The nose of a racing quadcopter holds its camera and takes the bump when the craft flies into something. It sits between two plates 35 mm apart, round two knurled posts, 5 mm thick and 30.5 mm apart.

Datum: midway between the posts, on the lower plate. The camera's tilt axis runs across the craft, 6.5 mm forward and 19.55 mm up. The camera is 19 mm wide over its two side lugs, which have M2 threads 5 mm deep and take M2 × 8 cap screws with 3.8 mm heads. Its board, 18.6 wide and 19 high, lies 4.5 mm behind the axis. The lens is 11.5 mm across and reaches 10.5 mm in front.

The pilot sets the tilt by hand, from level to 40° up, and it must stay there. In flight the 5 g camera pulls with about 0.3 N. Propeller tips pass 26 mm from the centreline. 2,000 a year.

A soft part can be bumper, clamp and tilt brake in one, so I mould it in TPU. At this volume a mould is worth its cost.

Two tubes, 8.4 mm outside, slip over the posts. Their bores narrow from 5.25 mm at the ends to 4.9 in the middle, where they grip. The tubes are 35.2 mm long, so the plates nip them by 0.2 mm and nothing rattles.

The cheeks stand 18.7 mm apart at the tilt axis, and the 19 mm camera squeezes each by 0.15 mm. Screws through 2.2 mm holes pull the cheeks onto the lugs. That friction holds the tilt with no separate lock. Shoulders inside the slot meet the board's upper corners when level and its lower corners at 40°.

The cheeks run forward to 12.9 mm ahead of the axis. The lens's rim swings out to 11.7 mm as it tilts, so cheeks that ended at 11 mm would leave it 0.7 mm proud, to strike first. The brow above the tips is as far forward as the lens needs: seen from the side, the cheeks cover it at every tilt. A hard hit can still press the soft tips back to the lens, and a twig can pass between them, so they do not fully shield the glass. The level lens sits 2.4 mm behind their front, and a very wide picture may show their edges. Screw recesses and slot have 1° of draft.

The model, in FreeCAD:

```python
"""Camera mount. Soft TPU, drawn in place: it is the camera's bumper, and its give holds the tilt.

The nose points to -y, and z runs up. The origin is the craft's: 59.5 mm behind the brief's datum and 9.45 mm below it."""

from math import cos, radians, sin, tan
import FreeCAD as App
import Part
from FreeCAD import Vector

HEAD_H = 1.65
PLATE_T = 1.9
ARM_T = 4
STANDOFF_L = 35
CLAMP_Z = HEAD_H
ARM_Z = CLAMP_Z + PLATE_T
LOWER_Z = ARM_Z + ARM_T
DECK_Z = LOWER_Z + PLATE_T
TOP_Z = DECK_Z + STANDOFF_L
STACK = 30.5 / 2  # the standard 30.5 square of flight boards
NOSE_Y, BAY_Y, TAIL_Y, TAIL_X = -59.5, 33.5, 63, 10
STANDOFFS = [(s * x, y) for x, y in ((STACK, NOSE_Y), (STACK, -BAY_Y), (STACK, BAY_Y), (TAIL_X, TAIL_Y)) for s in (1, -1)]
EAR = 5  # plate round a standoff's screw
BODY_X = STACK + EAR
PIVOT_Y = -66
PIVOT_Z = 29
TILT_MOST = 40
CAMERA_W = 19
CAMERA_BOARD_Y = 4.5
MOUNT_TUBE_D, MOUNT_SLOT_X, MOUNT_SEAT_X, MOUNT_HEAD_D, M2_CLEAR = 8.4, 6.4, 13.3, 4.6, 2.2
MOUNT_BORE, MOUNT_MOUTH, MOUNT_LEAD_IN, MOUNT_DRAFT = 4.9, 5.25, 0.4, 1  # each bore narrows to its middle, which grips the standoff
MOUNT_NIP = 0.2
CHEEK_GRIP = 0.15
MOUNT_NOSE = (7.4, -79, 25)  # the tip of a cheek; with the brow and crown it keeps ahead of the lens at every tilt
MOUNT_CHIN = [(-2, -12.5), (-7, -6)]  # y, z from the pivot: the chin rises in front of the board, to just under the level lens
MOUNT_LOWER_SHOULDER, MOUNT_UPPER_SHOULDER, MOUNT_WAIST = (11, 5), 8, (-4, 3)  # along the camera board from its middle; y, z of the room round the lugs
MOUNT_BROW, MOUNT_CROWN_Y, MOUNT_HEEL_Y, MOUNT_EDGE_R = (-75, 37), -65.5, -64, 1.2
MOUNT_TOP_Z, MOUNT_TUBES = TOP_Z + MOUNT_NIP, [Vector(*at, DECK_Z) for at in STANDOFFS[:2]]


def polar(r, angle):
    return r * cos(radians(angle)), r * sin(radians(angle))


def both_sides(half):
    """The corners of one side, then their mirror images."""
    return half + [(-x, *rest) for x, *rest in reversed(half)]


def outline(points):
    """A closed wire through the points."""
    return Part.makePolygon(points + points[:1])


def upright(half):
    """A symmetric plan, given by the corners of one side, drawn up from the deck to the top."""
    plan = outline([Vector(x, y, DECK_Z) for x, y in both_sides(half)])
    return Part.Face(plan).extrude(Vector(0, 0, MOUNT_TOP_Z - DECK_Z))


def turned(*profile):
    """A body of revolution about z, through (radius, z) points."""
    face = Part.Face(outline([Vector(r, 0, z) for r, z in profile]))
    return face.revolve(Vector(0, 0, 0), Vector(0, 0, 1), 360)


def mount_body():
    """The nose before its slot and holes are cut, drawn in place."""
    tip_x, tip_y, tip_z = MOUNT_NOSE
    flank_x, flank_y = polar(MOUNT_TUBE_D / 2 - 0.3, -35)
    tip, crown = Vector(0, tip_y, tip_z), Vector(0, MOUNT_CROWN_Y, MOUNT_TOP_Z)
    lines = Part.makePolygon([crown, Vector(0, NOSE_Y, MOUNT_TOP_Z), Vector(0, NOSE_Y, DECK_Z), Vector(0, MOUNT_HEEL_Y, DECK_Z), tip])
    arc = Part.Arc(tip, Vector(0, *MOUNT_BROW), crown).toShape()
    profile = Part.Face(Part.Wire(lines.Edges + [arc]))
    side = profile.translated(Vector(-BODY_X, 0, 0)).extrude(Vector(2 * BODY_X, 0, 0))
    side = side.makeFillet(4, [e for e in side.Edges if e.CenterOfMass.distanceToPoint(tip) < 0.01])

    body = upright([(tip_x, tip_y), (STACK + flank_x, NOSE_Y + flank_y), (STACK, NOSE_Y)])
    body = body.common(side).removeSplitter()
    body = body.makeFillet(MOUNT_EDGE_R, [e for e in body.Edges if isinstance(e.Curve, Part.Ellipse)])
    tubes = [Part.makeCylinder(MOUNT_TUBE_D / 2, MOUNT_TOP_Z - DECK_Z, at) for at in MOUNT_TUBES]
    return body.fuse(tubes).removeSplitter()


def mount_bores():
    long, mouth = MOUNT_TOP_Z - DECK_Z, MOUNT_MOUTH / 2
    bore = turned((0, 0), (mouth + MOUNT_LEAD_IN, 0), (mouth, MOUNT_LEAD_IN), (MOUNT_BORE / 2, long / 2), (mouth, long), (0, long))
    return [bore.translated(at) for at in MOUNT_TUBES]


def mount_screw_hole():
    """The hole for the camera's screw on the +x side, with the recess for its head."""
    long = 2 * BODY_X
    along = Vector(1, 0, 0)
    shank = Part.makeCylinder(M2_CLEAR / 2, MOUNT_SEAT_X, Vector(0, PIVOT_Y, PIVOT_Z), along)
    recess = Part.makeCone(MOUNT_HEAD_D / 2, MOUNT_HEAD_D / 2 + long * tan(radians(MOUNT_DRAFT)), long, Vector(MOUNT_SEAT_X, PIVOT_Y, PIVOT_Z), along)
    return shank.fuse(recess)


def mount_room():
    """The slot that the camera swings in."""
    front, rear, lean = MOUNT_NOSE[1] - 1, NOSE_Y + EAR, tan(radians(MOUNT_DRAFT))

    def slot(y):
        return MOUNT_SLOT_X + lean * (y - front), y

    def cheek(y):
        return CAMERA_W / 2 - CHEEK_GRIP + lean * (y - PIVOT_Y), y

    # The cheeks close in above and below the lugs. Level, the board's upper corners meet the upper shoulders; tilted right up, its lower corners meet the lower ones
    tilt = App.Rotation(Vector(0, 0, 1), -TILT_MOST)
    lower = [tuple(tilt.multVec(Vector(CAMERA_BOARD_Y, -down, 0)))[:2] for down in MOUNT_LOWER_SHOULDER]
    (waist_y, waist_z), upper = MOUNT_WAIST, [(CAMERA_BOARD_Y, z) for z in (MOUNT_UPPER_SHOULDER, MOUNT_TOP_Z - PIVOT_Z)]
    chin = [(PIVOT_Y + y, PIVOT_Z + z) for y, z in MOUNT_CHIN]

    # The shoulders run on past the slot's and the cheeks' walls, which then trim them
    sections = []
    for y, z in [(lower[0][0], DECK_Z - PIVOT_Z), *lower, (waist_y, -waist_z), (waist_y, waist_z), *upper]:
        (x1, y1), (x2, y2) = slot(PIVOT_Y + y - 1.5), cheek(PIVOT_Y + y)
        half = [(2 * x1 - x2, 2 * y1 - y2), (2 * x2 - x1, 2 * y2 - y1), (2 * x2 - x1, rear)]
        sections.append(outline([Vector(px, py, PIVOT_Z + z) for px, py in both_sides(half)]))
    shoulders = Part.makeLoft(sections, True, True)
    room = upright([cheek(front), cheek(rear)]).common(shoulders)
    room = room.fuse(upright([slot(front), slot(rear)]))

    corners = [(MOUNT_HEEL_Y + 2.5, DECK_Z), *chin, (front - 1, chin[-1][1] + lean * (chin[-1][0] - front)), (front - 1, DECK_Z)]
    below = Part.Face(outline([Vector(-BODY_X, y, z) for y, z in corners])).extrude(Vector(2 * BODY_X, 0, 0))
    return room.cut(below)


screw_hole = mount_screw_hole()
mount = mount_body().cut(mount_room()).cut(mount_bores())
mount = mount.cut(screw_hole).cut(screw_hole.mirror(Vector(0, 0, 0), Vector(1, 0, 0)))

result = mount.removeSplitter()
Part.show(result)
```
